- Two upright posts frame the drawer opening of a jewelry box. Each also closes the front of a necklace bay beside the drawers.
- Datum: the finished edge of the drawer opening, at mid-height of the case; x runs outward.
- The finished post fills x = 0 to 26.5 and the case's full 235 mm height. A separate cover 0.5 mm thick wraps it.
- Behind it, the edge of a 6 mm wall at x = 0 to 6 carries it. Two 3 mm boards that close the bay at top and bottom also butt against its back. The wall can be set back to suit the post's thickness.
- A bought snap stud sits at x = 13.25, mid-height, on a 2.8 mm shank. It holds the bay's door.
- Opening the door pulls the stud forward with up to 15 N.
- 60,000 a year, at low cost.

A plain strip does this job, so it is sawn from MDF sheet and drilled once. Taking 0.5 mm off each edge for the cover gives 25.5 x 234.

I take 3 mm board and check it at the snap. It pulls 15 N at 13.25 − 6 = 7.25 mm beyond the wall, which makes 109 N mm. If only 25 mm of the post's height shares that, a 3 mm board sees 109 / (25 x 3² / 6) = 2.9 MPa, which is low for MDF. A thicker post would only take depth from the case.

The 3 mm hole gives the 2.8 mm shank 0.1 mm all round. It lies at the exact centre of the strip, so the same piece serves left and right and cannot be fitted upside down.

The part in CadQuery (millimetres):

```python
"""Front post. The origin is the centre of its front face, 13.25 mm outward from the brief's datum; y runs up, z into the case."""

import cadquery as cq

SKIN = 0.5
THIN = 3
CASE_W = 201
CASE_H = 235
OPENING = 148
CORE_W = CASE_W - 2 * SKIN
CORE_H = CASE_H - 2 * SKIN
POST_W = (CORE_W - OPENING) / 2 - SKIN
SNAP_HOLE = 3

result = (
    cq.Workplane("XY")
    .rect(POST_W, CORE_H)
    .circle(SNAP_HOLE / 2)
    .extrude(THIN)
)
```
